- Joins exchangeable feet to a robot's shin. Datum: centre of the face where the foot meets the shin; x points away from the robot, z up.
- Shin: a channel 34.8 mm wide inside, its front wall at x = 18, open behind. Its end is at z = 0. A rib 4 wide and 2 high stands in the middle of the front wall. Each cheek has holes at x = ±14, z = 5.5 for 2.2 × 9.5 tapping screws, which reach 7.6 mm past its inner face.
- Thigh: 33 mm wide. At the knee's full bend of 135° it dips into the shin's open back, and its underside then lies along z = x + 27.25.
- Foot: an 11.7 mm spigot 2 mm high, and M3 threads 4 mm deep on a 20 mm square. Some feet also have a 3 mm peg, 2 mm high, at x = −11; these must fit one way only.
- Load: 14 N upward, and 14 N along the ground 99 mm below the face.
- The foot comes off with hand tools. Twelve a year.

The block first bolts to the foot, then slides into the shin as its end wall. It is 35.7 × 34.5 × 11 mm, with 0.15 mm play to each wall, and printed in PA12.

A 12 mm bore alone centres the foot. The four M3 holes can therefore be a loose 3.6 mm. Their counterbores leave 8 mm under the heads, so an M3 × 12 screw fills the 4 mm thread and its head ends flush.

A groove for the shin's rib and a 3.6 mm hole for the peg fix the direction.

The shin's screws cut into 1.8 mm pilots, 9 mm deep, two from each side. The ground force acts 99 + 5.5 = 104.5 mm below them and makes 14 N × 104.5 mm = 1.46 N·m. Over the 28 mm between the two pairs that is 26 N a screw. The upward load adds 3.5 N, and the ground force itself 3.5 N across, so the worst screw bears about 30 N, little for nylon. Frequent changes will wear these threads. So each screw is started by hand in its old thread, and a block in which one no longer grips is replaced; four M3 screws free it from the foot. The upper end edges have 4 mm bevels. The rear one clears the fully bent thigh by 1.7 mm; a square edge would stand 1.1 mm into it.

CAD program (CadQuery, mm):

```python
"""Foot block. Closes the shin and carries the foot face, z = 0: a pilot bore, a peg's hole and four M3 on a square. Its groove takes the shin's key."""

import cadquery as cq

POCKET_PLAY = 0.15
LEAD_IN = 0.4
SHIN_HALF = 21
SHIN_WALL = 3
SHIN_INSIDE = 34.8
BLOCK_H = 11
BLOCK_SEAT = 8
BLOCK_BEVEL = 4
BLOCK_SCREW_X = 14
BLOCK_SCREW_Z = 5.5
BLOCK_HOLE, BLOCK_COUNTERBORE = 3.6, 6.5  # M3 to ISO 273 coarse and DIN 974-1, since the spigot alone centres the foot
KEY_W, KEY_H, PEG_D, PEG_X = 4, 2, 3, 11  # a rib in the shin and a peg on some feet, which let a foot in one way only
TAPPING_PILOT, TAPPING_DEPTH = 1.8, 9
FOOT_SQUARE = 20
SPIGOT_D = 12
SPIGOT_H = 2

UP = (True, True, False)


def bore(d, depth):
    """The room of a hole up from z = 0, with a lead-in at its start."""
    return (
        cq.Workplane("XZ")
        .polyline([(0, 0), (d / 2 + LEAD_IN, 0), (d / 2, LEAD_IN), (d / 2, depth), (0, depth)])
        .close()
        .revolve(360, (0, 0, 0), (0, 1, 0))
    )


length, width = 2 * (SHIN_HALF - SHIN_WALL - POCKET_PLAY), SHIN_INSIDE - 2 * POCKET_PLAY
groove = (
    cq.Workplane("XY")
    .box(2 * (KEY_H + POCKET_PLAY), KEY_W + 4 * POCKET_PLAY, BLOCK_H, centered=UP)
    .translate((length / 2, 0, 0))
)
block = (
    cq.Workplane("XY")
    .box(length, width, BLOCK_H, centered=UP)
    .edges("|Y and >Z")
    .chamfer(BLOCK_BEVEL)
    .edges("|X and >Z")
    .chamfer(LEAD_IN)
    .cut(bore(SPIGOT_D, BLOCK_H))
    .cut(groove)
    .cut(bore(PEG_D + 4 * POCKET_PLAY, SPIGOT_H + 1).translate((-PEG_X, 0, 0)))
    .faces(">Z")
    .workplane(origin=(0, 0, BLOCK_H))
    .rarray(FOOT_SQUARE, FOOT_SQUARE, 2, 2)
    .cboreHole(BLOCK_HOLE, BLOCK_COUNTERBORE, BLOCK_H - BLOCK_SEAT)
)
for side in (1, -1):
    block = block.cut(
        cq.Workplane("XZ")
        .workplane(offset=side * width / 2)
        .pushPoints([(way * BLOCK_SCREW_X, BLOCK_SCREW_Z) for way in (-1, 1)])
        .circle(TAPPING_PILOT / 2)
        .extrude(-side * TAPPING_DEPTH)
    )

result = block
```
